- The arm of a robot bends here: this part turns with the elbow joint and carries the forearm square to it.
- Datum: elbow axis = z, with z = 0 at the ring of screws on the joint's output.
- Output spigot: 101.9 mm across, entering from −z and ending at z = 6.5. It has radial M4 threads every 22.5°, but 5 mm pin holes at 0° and 202.5°.
- Forearm: axis along +y at z = 59. Its spigot is 77.9 mm across, with its shoulder at y = 80.75 and tip at y = 68.8. M4 threads lie at y = 75, every 22.5°, but 5 mm pin holes at −x and 22.5° above +x.
- A plastic cap closes the far end. It needs three M3 threads on a 60 mm circle at z = 104, at 90°, 210° and 330°, and a rim at z = 111 for a foam gasket, 113 mm outside and 3.2 mm wide.
- Wires pass from spigot to spigot.
- Peak torque 204 N m; IP54.
- Yearly need: 500.

A hollow elbow with three openings is awkward to machine from solid, so I cast it in A356. It is compact enough for a gravity die, which gives a good skin for paint. One sand core forms the inside.

The barrel is 122 mm across at its widest, with a 5 mm wall, and flows into the branch without a sharp corner. Both mouths are bored 0.1 mm over their spigots. Each has fourteen 4.5 mm screw holes, two pin holes, flats for the heads and a seat for a rubber ring. At the elbow each pin takes 204 / (2 × 0.051) = 2.0 kN.

A 7 mm deck under the cap holds the M3 threads. Its 44 mm hole gives the core a third support and lets the sand out. Above the deck a 104 mm recess leaves a rim nearly 5 mm wide, enough for the gasket.

The model, in CadQuery:

```python
"""Forearm knuckle. The forearm's bend at the elbow."""

from math import cos, degrees, pi, radians, sin
import cadquery as cq

CLEAR = {2: 2.4, 2.5: 2.9, 3: 3.4, 4: 4.5, 5: 5.5, 6: 6.6, 8: 9}
CAST_FILLET = 2
SEAM_LIP = 1.5
RING_SEAT = 1
SEAM_SHOULDER = 3
SEAM_PLACES, SEAM_DOWELS = 16, (0, 7)  # two of the places take spring dowels, which carry the torque and fit one way only


class SeamSizes:
    """The sizes of a seam."""

    def __init__(self, d, ring, spigot, depth, slot, screw, dowel):
        self.d, self.ring, self.spigot, self.depth = d, ring, spigot, depth
        self.slot, self.screw, self.dowel = slot, screw, dowel
        self.end = ring / 2 + SEAM_LIP  # the mouth's end face, from the screw circle
        self.seat = d / 2 - RING_SEAT - 0.5 - screw  # the flats under the heads
        self.throat = spigot / 2 - SEAM_SHOULDER


class JointSizes:
    """The sizes of a joint's housing."""

    def __init__(self, seam, belly, belly_z, crown, height, rise, reach, blend, cut_z, wall):
        self.seam, self.belly, self.belly_z, self.crown, self.height = seam, belly, belly_z, crown, height
        self.rise, self.reach, self.blend, self.cut_z, self.wall = rise, reach, blend, cut_z, wall


ELBOW_SEAM = SeamSizes(d=118, ring=8.5, spigot=102, depth=6.5, slot=7.4, screw=4, dowel=5)
FOREARM_SEAM = SeamSizes(d=96, ring=8.5, spigot=78, depth=6.5, slot=7.4, screw=4, dowel=5)
CAP_SCREW_R = 30
CAP_SCREW_ANGLE = 90

KNUCKLE = JointSizes(seam=FOREARM_SEAM, belly=61, belly_z=48, crown=56, height=117, rise=59, reach=75, blend=(3, 4), cut_z=111, wall=5)
KNUCKLE_DECK, KNUCKLE_DECK_T, KNUCKLE_RECESS, KNUCKLE_BORE = 104, 7, 104, 44


def polar(r, angle, z=0):
    return cq.Vector(r * cos(radians(angle)), r * sin(radians(angle)), z)


def circle_of(r, count, start=0):
    return [polar(r, start + k * 360 / count) for k in range(count)]


def barrel_r(s, z):
    return s.belly - (s.belly - s.crown) * ((z - s.belly_z) / (s.height - s.belly_z)) ** 2


def barrel(s, z0, z1, inset=0):
    """The gently bellied drum of a joint."""
    flank = [(inset - barrel_r(s, z), z) for z in (z0, (z0 + z1) / 2, z1)]
    return (
        cq.Workplane("YZ")
        .moveTo(*flank[0])
        .threePointArc(flank[1], flank[2])
        .lineTo(0, z1)
        .lineTo(0, z0)
        .close()
        .revolve(360, (0, 0, 0), (0, 1, 0))
    )


def flare(s, r, y):
    """A branch that starts round at y and flows into the barrel, lofted through saddle-shaped sections."""
    above, below, count, rails = *s.blend, 32, []
    for k in range(count):
        turn = 2 * pi * k / count - pi / 2
        wrap = radians(86) * cos(turn) * (1 + 0.2 * sin(turn) ** 2) * min(1, 1.04 * r / s.belly)
        z = s.rise + sin(turn) * (r + (above + below) / 2 + (above - below) / 2 * sin(turn))
        start = cq.Vector(r * cos(turn), y, s.rise + r * sin(turn))
        end = polar(barrel_r(s, z) - 0.25, 90 - degrees(wrap), z)
        normal = cq.Vector(sin(wrap), cos(wrap), barrel_r(s, z - 0.5) - barrel_r(s, z + 0.5))
        rails.append((start, start + cq.Vector(0, (end - start).dot(normal) / normal.y, 0), end))
    rows = [[a * (1 - t) ** 2 + b * (2 * t * (1 - t)) + c * (t * t) for a, b, c in rails] for t in (k / 6 for k in range(7))]
    rows.append([cq.Vector(a.x / 2, -5, (a.z + s.rise) / 2) for a, _, _ in rails])
    parameters = [float(k) for k in range(count + 1)]
    *sections, root = [
        cq.Wire.assembleEdges([cq.Edge.makeSpline(row, periodic=True, parameters=parameters)]) for row in rows
    ]
    sides = cq.Solid.makeLoft(sections).Faces() + cq.Solid.makeLoft([sections[-1], root], True).Faces()
    faces = [
        cq.Face.makeFromWires(sections[0]),
        *[face for face in sides if face.geomType() != "PLANE"],
        cq.Face.makeFromWires(root),
    ]
    return cq.Solid.makeSolid(cq.Shell.makeShell(faces))


def branch_plane(s):
    """The middle of the branch's seam, z outward."""
    return cq.Plane(origin=(0, s.reach, s.rise), xDir=(-1, 0, 0), normal=(0, 1, 0))


def mouth_cut(seam, plane):
    """What is machined out of a mouth: bore with lead-in, ring seat, flats for the heads, screw holes and dowel holes."""
    r = seam.spigot / 2
    corners = circle_of(seam.seat / cos(pi / SEAM_PLACES), SEAM_PLACES, 180 / SEAM_PLACES)
    flats = (
        cq.Workplane("XY")
        .circle(seam.d / 2 + 4)
        .polyline(corners)
        .close()
        .extrude(seam.slot / 2, both=True)
    )
    ring = cq.Workplane("XY").circle(seam.d / 2 + 4).circle(seam.d / 2 - RING_SEAT).extrude(seam.ring / 2, both=True)
    bore = (
        cq.Workplane("XZ")
        .polyline([(0, -seam.depth), (r, -seam.depth), (r, seam.end - 0.5), (r + 0.5, seam.end), (0, seam.end)])
        .close()
        .revolve(360, (0, 0, 0), (0, 1, 0))
    )
    cut = flats.union(ring).union(bore)
    for k in range(SEAM_PLACES):
        d = seam.dowel if k in SEAM_DOWELS else CLEAR[seam.screw]
        hole = cq.Workplane("YZ", origin=(r - 1, 0, 0)).circle(d / 2).extrude(seam.seat - r + 2)
        cut = cut.union(hole.rotate((0, 0, 0), (0, 0, 1), k * 360 / SEAM_PLACES))
    return cq.Workplane(obj=cut.val().moved(cq.Location(plane)))


def branch_room(s):
    """The hollow of a branch, which narrows to the shoulder in its mouth."""
    seam = s.seam
    r, neck, back = seam.d / 2 - s.wall - 1, seam.throat, -seam.depth - 3
    return (
        cq.Workplane("YZ", origin=(0, s.reach, s.rise))
        .polyline([(-s.reach, 0), (-s.reach, r), (back - (r - neck) / 2, r), (back, neck), (seam.end, neck), (seam.end, 0)])
        .close()
        .revolve(360, (0, 0, 0), (1, 0, 0))
        .edges("%CIRCLE")
        .sort(lambda e: e.Center().y)[1]
        .fillet(2 * CAST_FILLET)
    )


def barrel_room(s, z0, z1):
    return barrel(s, z0, z1, s.wall).faces("|Z").edges().fillet(CAST_FILLET)


def tee(s, z0, z1):
    """Barrel, flare and the neck that carries the mouth."""
    mouth = cq.Workplane(branch_plane(s)).workplane(offset=s.seam.end)
    return (
        barrel(s, z0, z1)
        .union(cq.Workplane(obj=flare(s, s.seam.d / 2, s.reach - s.seam.ring / 2 + 1)))
        .union(mouth.circle(s.seam.d / 2 - 0.5).extrude(-(s.seam.ring + SEAM_LIP)))
        .union(mouth.circle(s.seam.d / 2).extrude(-(SEAM_LIP + 1)))
    )


def knuckle_room():
    s, neck, eye = KNUCKLE, ELBOW_SEAM.throat, KNUCKLE_BORE / 2
    z0, z1 = -ELBOW_SEAM.end, s.cut_z
    ceiling = KNUCKLE_DECK - KNUCKLE_DECK_T
    passage = (
        cq.Workplane("XZ")
        .polyline([(0, z0), (neck, z0), (neck, s.belly_z), (eye, s.belly_z), (eye, z1), (0, z1)])
        .close()
        .revolve(360, (0, 0, 0), (0, 1, 0))
    )
    return (
        barrel_room(s, ELBOW_SEAM.depth + 4, ceiling)
        .union(branch_room(s))
        .cut(cq.Workplane("XY", origin=(0, 0, ceiling)).circle(s.crown + 1).extrude(20))
        .union(passage)
    )


s, seam = KNUCKLE, ELBOW_SEAM
deck = cq.Workplane("XY", origin=(0, 0, KNUCKLE_DECK))
knuckle = (
    tee(s, 0, s.cut_z)
    .union(cq.Workplane("XY").circle(seam.d / 2).extrude(-seam.end))
    .cut(knuckle_room())
    .cut(mouth_cut(seam, cq.Plane(origin=(0, 0, 0), xDir=(1, 0, 0), normal=(0, 0, -1))))
    .cut(mouth_cut(s.seam, branch_plane(s)))
    .cut(deck.circle(KNUCKLE_RECESS / 2).extrude(20))
    .cut(deck.polarArray(CAP_SCREW_R, CAP_SCREW_ANGLE, 360, 3).circle(1.5).extrude(-KNUCKLE_DECK_T))
)

result = knuckle
```
